The wrist head tilts in the robot's fork and carries the turning tool flange. Hoses pass through its middle.

Origin: wrist centre; y is the tilt axis, x the tool axis.
- Fork faces: y = ±59. A 6 mm gauge hole runs through the +y leg at x = 53, z = 0; a pin through it into the head sets the zero of the tilt, J5.
- Tilt reducer: output face at y = −43, with an 18 mm pilot, 3 high, eight M6 on 32 mm, and a 5 mm pin at radius 21.5. Its fixed 86 mm nose reaches y = −47.
- Ball bearing 70 × 90 × 10 at y = 47 to 57. A bevel pinion enters through it.
- Bevel wheel, 82 mm across its teeth and 85 mm at its hub from x = 52, behind a 96 mm bearing, 8 wide, from x = 66.
- Front cap: 104 mm spigot, six M4 on 117 mm, seated at x = 87.
- Hose way: 50 mm, lined by a sleeve with a 52 mm spigot. A 45 × 4 mm cap shuts the pinion's grease off from it.

Loads: 24 kg tool, 178 N m peak tilt torque, 550 N gear thrust along y. 800 a year.

Two ears, a hose way and a closed gear room in one piece call for a cored casting. I use A356, because weight here loads every joint behind it. All seats are milled.

The head is 114 mm wide, which leaves 2 mm to each fork face. Its round body is 128 mm high, with flats at the sides, and holds the front bearing and cap. Between the ears a throat 50 mm wide lets the hoses bend with the tilt.

The −y ear takes the reducer: a pilot bore centres it and the pin sets its angle. Eight M6 at 12 kN hold 8 × 12,000 × 0.15 × 0.016 = 230 N m by friction, against the 178 peak. They bear on hardened 11 mm washers, in seats sunk 8.6 mm so that the heads stay out of the hose way.

Those seats are cut through the other ear. Its inner opening is 43.3 mm, just enough for 32 + 11.2 = 43.2, and its rim is the shoulder for the 45 mm cap. The bearing's seat is 0.06 mm under size, to grip its ring. Threads above and below take a grease plug and a vent.

The part in build123d (millimetres):

```python
"""Wrist head."""

import functools
import math
from typing import NamedTuple
from build123d import *

FOREARM_LENGTH = 795
DRAFT = 1
STOCK = 3  # on cast faces that are machined
LEAD_IN = 0.8
SEAT_GRIP = 0.06
WAVE_DOWEL_ANGLE = 90
SHIM_T = 0.5  # nominal; each shim is picked at assembly, to set a gear on its cone or to clamp a bearing
DRILL_POINT = 140
PITCH = {3: 0.5, 4: 0.7, 5: 0.8, 6: 1, 8: 1.25, 10: 1.5, 12: 1.75, 16: 1.5}  # M16 x 1.5: cable glands, EN 60423
CLEARANCE = {3: 3.4, 4: 4.5, 5: 5.5, 6: 6.6, 8: 9, 10: 11, 12: 13.5}
WAY = {"+x": (1, 0, 0), "-x": (-1, 0, 0), "+y": (0, 1, 0), "-y": (0, -1, 0), "+z": (0, 0, 1), "-z": (0, 0, -1)}
CENTRE = [(0, 0)]


class Holes(NamedTuple):
    """Like holes in the face that looks toward `face` and lies `at` that coordinate."""

    face: str
    at: float
    spots: list  # the other two coordinates, in the order x, y, z
    d: float
    depth: float
    kind: str = "drill"  # drill, tap, ream, or bore: flat-bottomed
    through: bool = False
    counterbore: tuple = ()  # diameter, depth
    countersink: float = 0


def circle_of(pcd, angles, centre=(0, 0), first=0):
    """Spots on a pitch circle; `angles` is a list, or a number of even steps."""
    angles = [first + 360 * k / angles for k in range(angles)] if isinstance(angles, int) else angles
    return [(centre[0] + pcd / 2 * math.cos(math.radians(a)), centre[1] + pcd / 2 * math.sin(math.radians(a))) for a in angles]


def toward(spot, length, angle):
    return circle_of(2 * length, [angle], spot)[0]


def corners_of(u0, u1, v0, v1, *radius):
    return [(u0, v0, *radius), (u1, v0, *radius), (u1, v1, *radius), (u0, v1, *radius)]


def seat(face, at, d, depth, centre=(0, 0)):
    """A bore that locates something, with its lead-in."""
    return Holes(face, at, [centre], d, depth, "bore", countersink=d + 2 * LEAD_IN)


ROOT_X = 298  # the forearm's root face, from J3
TIP_X = FOREARM_LENGTH - ROOT_X
TIP_R = 59
FOREARM_TOP = 120
LEG_SLOPE = 12.8
TIP = (TIP_X, 0)
FORK_HALF = 59
TIP_CORNERS = [(*toward(TIP, TIP_R * math.sqrt(2), a - LEG_SLOPE), TIP_R - 1) for a in (-45, 45)]
CROWN = [(224, FOREARM_TOP, 250), (50, FOREARM_TOP, 45)]
NEAR_SIDE = [(3, -17, 28), (82, -17, 40), (168, 16, 150), *TIP_CORNERS, *CROWN, (3, 79, 14)]
FAR_SIDE = [(3, 11, 18), (190, 11, 150), *TIP_CORNERS, *CROWN, (3, 79, 14)]


class Wave(NamedTuple):
    size: int
    cup_d: float
    nose_d: float
    flange_d: float
    flange_t: float
    case_spots: list
    case_screw: int
    output_d: float
    dowel_spots: list = []
    pillar_spots: list = []


WAVE_25 = Wave(25, 63.5, 86, 107, 10, circle_of(96, 10, first=15), 5, 52, circle_of(43, [WAVE_DOWEL_ANGLE]), circle_of(96, [33, -39]))  # J5 also bears the torque of the J6 pinion: 50 + 24 N m at the rated loads
OUTPUT_Y = 43
WAVE_PILOT_D = 18
WAVE_PILOT = 3
WAVE_DOWEL = (5, 14)
WAVE_OUTPUT_SPOTS = circle_of(32, 8, first=22.5)
J5_ZERO_R = 53
BEARING_X = 66  # the tool flange's bearing starts here
HEAD_R = 64
EAR_R = 50
HEAD_FROM = 45
HEAD_FACE = 87
HEAD_HALF, THROAT_HALF, THROAT_X, GEAR_WALL = FORK_HALF - 2, 25, 18, 5.5
EAR_BEARING = (70, 90, 10)
FLANGE_BEARING = (80, 96, 8)
END_CAP = (45, 4)
HEAD_WASHER_SEAT = (11.2, 8.6)
END_CAP_SEAT, END_CAP_WAY = THROAT_HALF + 2, END_CAP[0] - 1.7  # grease presses the cap onto this shoulder
GEAR_COLLAR, HEAD_LINER_SPIGOT = 26, 52  # a fixed liner and a lip seal shut the gear room off from the passage
CAP_SPIGOT_D = 104
BEARING_END = BEARING_X + FLANGE_BEARING[2]
CAP_FOOT = BEARING_END + SHIM_T
HEAD_HOLES = {
    "cap seat": seat("+x", HEAD_FACE, CAP_SPIGOT_D, HEAD_FACE - CAP_FOOT + 0.2),
    "bearing seat": seat("+x", CAP_FOOT - 0.2, FLANGE_BEARING[1], CAP_FOOT - 0.2 - BEARING_X),
    "cap": Holes("+x", HEAD_FACE, circle_of(117, [40, 90, 140, 220, 270, 320]), 4, 10, "tap"),
    "collar": Holes("+x", GEAR_COLLAR + 2, CENTRE, 62, 2, "bore"),
    "liner seat": seat("+x", GEAR_COLLAR, HEAD_LINER_SPIGOT, GEAR_COLLAR - THROAT_X + 0.5)._replace(countersink=HEAD_LINER_SPIGOT + 0.6),
    "ear bearing seat": seat("+y", HEAD_HALF, EAR_BEARING[1] - SEAT_GRIP, EAR_BEARING[2]),
    "pinion room": Holes("+y", HEAD_HALF - EAR_BEARING[2], CENTRE, 82, HEAD_HALF - EAR_BEARING[2] - THROAT_HALF - GEAR_WALL, "bore"),
    "end cap seat": seat("+y", THROAT_HALF + GEAR_WALL, END_CAP[0], THROAT_HALF + GEAR_WALL - END_CAP_SEAT),
    "end cap way": Holes("+y", END_CAP_SEAT, CENTRE, END_CAP_WAY, END_CAP_SEAT - THROAT_HALF + 0.5, "bore"),
    "reducer": Holes("+y", -THROAT_HALF, WAVE_OUTPUT_SPOTS, CLEARANCE[6], OUTPUT_Y - THROAT_HALF, through=True, counterbore=HEAD_WASHER_SEAT),
    "nose recess": Holes("-y", -HEAD_HALF, CENTRE, WAVE_25.nose_d + 2, EAR_BEARING[2] + 0.5, "bore"),
    "output recess": Holes("-y", 0.5 + EAR_BEARING[2] - HEAD_HALF, CENTRE, WAVE_25.output_d + 2, HEAD_HALF - EAR_BEARING[2] - 0.5 - OUTPUT_Y, "bore"),
    "reducer pilot": seat("-y", -OUTPUT_Y, WAVE_PILOT_D, WAVE_PILOT + 1),
    "dowels": Holes("-y", -OUTPUT_Y, WAVE_25.dowel_spots, WAVE_DOWEL[0], WAVE_DOWEL[1] / 2, "ream"),
    "J5 zero": Holes("+y", HEAD_HALF, [(J5_ZERO_R, 0)], 6, 5, "ream"),
    "J6 zero": Holes("+x", HEAD_FACE, circle_of(117, [65]), 5, 8, "ream"),  # a gauge joins it to the tool flange's dowel hole
    "grease": Holes("+z", HEAD_R, [(63, 0)], 6, 20, "tap", True, (11, 0.5)),
    "vent": Holes("-z", -53, [(36, 0)], 6, 11, "tap", True, (8, 2.5)),  # opened to let old grease out
}


def plane(axis, at):
    """The sketch plane square to an axis; its coordinates are the other two, in the order x, y, z."""
    return {"x": Plane.YZ.offset(at), "y": Plane.XZ.offset(-at), "z": Plane.XY.offset(at)}[axis]


def outline(corners, inset=0):
    """A sketch through (u, v) or (u, v, radius), optionally moved in all round."""
    points = [Vector(c[:2]) for c in corners]
    if sum(a.cross(b).Z for a, b in zip(points, points[1:] + points[:1])) < 0:
        return outline(corners[::-1], inset)
    turns = []
    for k, corner in enumerate(corners):
        come, go = (points[k] - points[k - 1]).normalized(), (points[(k + 1) % len(points)] - points[k]).normalized()
        half = math.atan2(come.cross(go).Z, come.dot(go)) / 2
        inward = Vector(0, 0, 1).cross(come + go).normalized()
        tip = points[k] + inward * (inset / math.cos(half))
        radius = max(corner[2] - inset * math.copysign(1, half), min(corner[2], 3)) if len(corner) > 2 else 0
        reach = radius * abs(math.tan(half))
        turns.append((tip - come * reach, tip + inward * math.copysign(radius / math.cos(half) - radius, half), tip + go * reach))
    edges = []
    for before, arc in zip(turns[-1:] + turns, turns):
        edges.append(Edge.make_line(before[2], arc[0]))
        if arc[0] != arc[2]:
            edges.append(Edge.make_three_point_arc(*arc))
    return Face(Wire(edges))


def disc(d, centre=(0, 0)):
    return Pos(*centre) * Face(Wire.make_circle(d / 2))


def oblong(width, height, *radius, centre=(0, 0), turn=0):
    return Pos(*centre) * Rot(0, 0, turn) * outline(corners_of(-width / 2, width / 2, -height / 2, height / 2, *radius))


def prism(sketch, axis, start, end, mode=Mode.ADD):
    """Extrudes a sketch between two places on an axis."""
    extrude(plane(axis, start) * sketch, amount=end - start, dir=WAY["+" + axis], mode=mode)


def pad(sketch, axis, start, end, edge=0, draft=DRAFT, mode=Mode.ADD):
    """Extrudes a sketch with draft, and rounds its far edge."""
    solid = Solid.extrude_taper(sketch, (0, 0, abs(end - start)), draft)
    if edge:
        solid = solid.fillet(edge, solid.faces().sort_by(Axis.Z)[-1].edges())
    if (end < start) != (axis == "y"):
        solid = solid.mirror(Plane.XY)
    add(plane(axis, start) * solid, mode=mode)


def turned(profile, axis="z", centre=(0, 0), mode=Mode.ADD):
    """Revolves a profile of (radius, place on the axis) or (radius, place, corner radius)."""
    origin, along = plane(axis, 0).from_local_coords(centre), Vector(WAY["+" + axis])
    radial = Vector(0, 0, -1) if axis != "z" else Vector(-1, 0, 0)
    revolve(Plane(origin, radial, radial.cross(along)) * outline(profile), Axis(origin, along), mode=mode)


def face_off(face, at):
    """Takes away all that stands beyond a machined face."""
    split(bisect_by=Plane(plane(face[1], at).origin, z_dir=WAY[face]), keep=Keep.BOTTOM)


def draft_off(face, at):
    """Gives an end face its draft to both sides of a parting at y = 0."""
    for side in (1, -1):
        split(bisect_by=Plane(plane(face[1], at).origin, z_dir=Vector(WAY[face]) + (0, side * math.tan(math.radians(DRAFT)), 0)), keep=Keep.BOTTOM)


def places(holes, lift=0):
    """The mouth of each hole, z pointing out of it."""
    mouths = [plane(holes.face[1], holes.at).from_local_coords(spot) for spot in holes.spots]
    return [Plane(mouth, (0, 1, 0) if holes.face[1] == "x" else (1, 0, 0), WAY[holes.face]).offset(lift).location for mouth in mouths]


def pilot_drill(holes):
    """Diameter and full depth of the drill that goes first."""
    if holes.kind == "tap":
        return round((holes.d - PITCH[holes.d]) * 20) / 20, holes.depth + (0 if holes.through else 3 * PITCH[holes.d])
    if holes.kind == "ream":
        return holes.d - 0.25, holes.depth + (0 if holes.through else 1.5)
    return holes.d, holes.depth


def drill(*patterns):
    """Cuts patterns of holes, each with its counterbore or countersink and its drill point."""
    cutters = []
    for holes in patterns:
        r, (core, deep) = holes.d / 2, pilot_drill(holes)
        mouth = [(r, 0.5)]
        if holes.counterbore:
            wide, low = holes.counterbore
            mouth = [(wide / 2, 0.5), (wide / 2, -low), (r, -low)]
        elif holes.countersink:
            mouth = [(holes.countersink / 2 + 0.5, 0.5), (r, r - holes.countersink / 2)]
        if holes.through:
            floor = [(r, -holes.depth - 0.5), (0, -holes.depth - 0.5)]
        elif holes.kind == "bore":
            floor = [(r, -holes.depth), (0, -holes.depth)]
        else:
            step = [(r, -holes.depth), (core / 2, -holes.depth)] if core < holes.d else []
            floor = [*step, (core / 2, -deep), (0, -deep - core / 2 / math.tan(math.radians(DRILL_POINT / 2)))]
        cutter = Solid.revolve(Plane.XZ * outline([(0, 0.5), *mouth, *floor]), 360, Axis.Z)
        cutters += [place * cutter for place in places(holes)]
    add(cutters, mode=Mode.SUBTRACT)


SIDES = {"-y": NEAR_SIDE, "+y": FAR_SIDE}


@functools.cache
def head_body():
    front, side = HEAD_FACE + STOCK, HEAD_HALF + 2
    with BuildPart() as body:
        turned([(0, 8), (EAR_R - 3, 8), (EAR_R + 3, HEAD_FROM - 2, 8), (HEAD_R, HEAD_FROM + 8, 4), (HEAD_R, front + 1), (0, front + 1)], "x")
        draft_off("+x", front)
        for face in SIDES:
            sign = sum(WAY[face])
            face_off(face, sign * side)
            pad(disc(2 * EAR_R + 2), "y", 0, sign * side)
            pad(disc(27, (66, 31)), "y", sign * 30, sign * (HEAD_HALF - 1), 2, 2)
            pad(oblong(34, 21, 3, centre=(65, -43)), "y", sign * 20, sign * (HEAD_HALF - 3), 2, 2)
        pad(disc(HEAD_HOLES["pinion room"].d - 5), "y", side, THROAT_HALF + GEAR_WALL + 2, 3, 2, Mode.SUBTRACT)
        pad(disc(WAVE_25.nose_d - 3), "y", -side, -OUTPUT_Y - 6, 3, 2, Mode.SUBTRACT)
    return body.part


@functools.cache
def head_room():
    """The throat between the ears, the passage and the bevel wheel's room"""
    wall, passage, collar = THROAT_X + 4.5, HEAD_LINER_SPIGOT / 2 - 2, HEAD_HOLES["collar"].at
    with BuildPart() as room:
        prism(outline(corners_of(-EAR_R - 20, THROAT_X, -THROAT_HALF, THROAT_HALF)), "z", -EAR_R - 20, EAR_R + 20)
        prism(disc(END_CAP_WAY + 0.5), "y", -THROAT_HALF, THROAT_HALF)
        turned([(0, THROAT_X), (passage, THROAT_X), (passage, collar), (29, collar), (31.5, wall), (33, wall), (42.5, 29), (42.5, 42), (45, 48), (45, HEAD_FACE + 25), (0, HEAD_FACE + 25)], "x")
    return room.part


with BuildPart() as head:
    add(head_body())
    add(head_room(), mode=Mode.SUBTRACT)
    face_off("+x", HEAD_FACE)
    face_off("+y", HEAD_HALF)
    face_off("-y", -HEAD_HALF)
    drill(*HEAD_HOLES.values())

result = head.part
```
